Last gear in the drive of a toy rover's wheel. It sits on the wheel's shaft inside a closed, greased case.

Distances run outward along the shaft from the rover's middle plane.

- Driven by a nylon pinion: 10 teeth, module 0.5, 20°, profile shift +0.4, from 27.3 to 31.3 mm. Centre distance 12.5 mm, ratio 4 to 1.
- Shaft 3 mm, knurled, with a 4.6 mm collar whose inner face is at 33 mm. The gear must turn with the shaft.
- Another gear turns freely on the same shaft at a different speed. It ends at 27.8 mm and is 7.4 mm across there.
- Case: 11.7 mm radius round the shaft, end wall at 34.2 mm.
- Torque 0.028 N m running, 0.069 N m at stall; 241 rpm.
- 120,000 a year.

Four to one on a 10-tooth pinion means 40 teeth. The pinion's shift of +0.4 is answered with -0.4, which keeps the 12.5 mm centres. The tip circle is 20.6 mm, 1.4 mm inside the case.

Acetal runs well against a nylon pinion, and at this volume the teeth are moulded to size. At stall they carry 0.069 / 0.010 = 6.9 N over 3 mm of width.

The toothed rim runs from 28 to 31 mm, wholly within the pinion's length. A 7 mm hub continues to 33 mm and stops on the collar, so the bore grips nearly 5 mm of shaft. It is 0.06 mm under the shaft's size, for a press on the knurl, with a lead-in at the collar end.

The free gear turns 0.2 mm from the inner face. The gate therefore sits in a pocket 0.6 mm deep, where its stub can't rub.

The part in FreeCAD (millimetres):

```python
"""Output gear."""

import math
import FreeCAD as App
import Part
from FreeCAD import Vector

DRAFT = 0.7  # degrees, on deep moulded faces
GATE_ROOM = 0.6  # for the vestige of a gate
MODULE, BACKLASH, SHIFT = 0.5, 0.1, 0.4
OUTPUT_Z = 40
OUTPUT_Y = (28, 31, 33)  # wheel, hub
WEB_GATE = (5, 3.2)
SHAFT_D = 3
TIGHT = 0.06


def slope(degrees):
    return math.tan(math.radians(degrees))


def post(d, start, end, x=0, taper=0):
    """A round boss or hole along z, d across at start."""
    length = abs(end - start)
    base, ahead = Vector(x, 0, start), Vector(0, 0, end - start)
    if taper:
        return Part.makeCone(d / 2, d / 2 - length * slope(taper), length, base, ahead)
    return Part.makeCylinder(d / 2, length, base, ahead)


def teeth(count, z):
    """Involute teeth of 20 degrees, with a gap on the x axis and all the backlash."""
    shift, angle = -SHIFT, math.radians(20)
    pitch = MODULE * count / 2
    base, root, tip = pitch * math.cos(angle), pitch + MODULE * (shift - 1.25), pitch + MODULE * (shift + 1)

    def half(r):
        roll = math.acos(min(base / r, 1))
        return (math.pi / 2 + 2 * shift * math.tan(angle) - BACKLASH / MODULE) / count + math.tan(angle) - angle - math.tan(roll) + roll

    def at(k, side, r):
        turn = (k + 0.5) * 2 * math.pi / count + side * half(r)
        return Vector(r * math.cos(turn), r * math.sin(turn), z)

    foot, edges = max(base, root), []
    for k in range(count):
        gap = [at(k, 1, foot)]
        if root < base:
            gap += [at(k, 1, root), at(k + 1, -1, root)]
        gap.append(at(k + 1, -1, foot))
        edges += [
            Part.Arc(*(at(k, -1, r) for r in (foot, (foot + tip) / 2, tip))).toShape(),
            Part.makeLine(at(k, -1, tip), at(k, 1, tip)),
            Part.Arc(*(at(k, 1, r) for r in (tip, (foot + tip) / 2, foot))).toShape(),
        ]
        edges += [Part.makeLine(a, b) for a, b in zip(gap, gap[1:])]
    return Part.Face(Part.Wire(edges))


def toothed(count, start, end):
    return teeth(count, start).extrude(Vector(0, 0, end - start))


def gate_pocket(face, r, d):
    """Sinks the gate's vestige under the side of a wheel, clear of what passes it."""
    return post(d, face, face + GATE_ROOM, x=r, taper=30)


gear = toothed(OUTPUT_Z, *OUTPUT_Y[:2])
gear = gear.fuse(post(7, *OUTPUT_Y[1:], taper=DRAFT)).removeSplitter()
gear = gear.cut(gate_pocket(OUTPUT_Y[0], *WEB_GATE))
gear = gear.cut(post(SHAFT_D - TIGHT, OUTPUT_Y[0], OUTPUT_Y[-1]))
gear = gear.cut(post(SHAFT_D + 0.6, OUTPUT_Y[-1], OUTPUT_Y[-1] - 0.4, taper=45))

result = gear
Part.show(result)
```
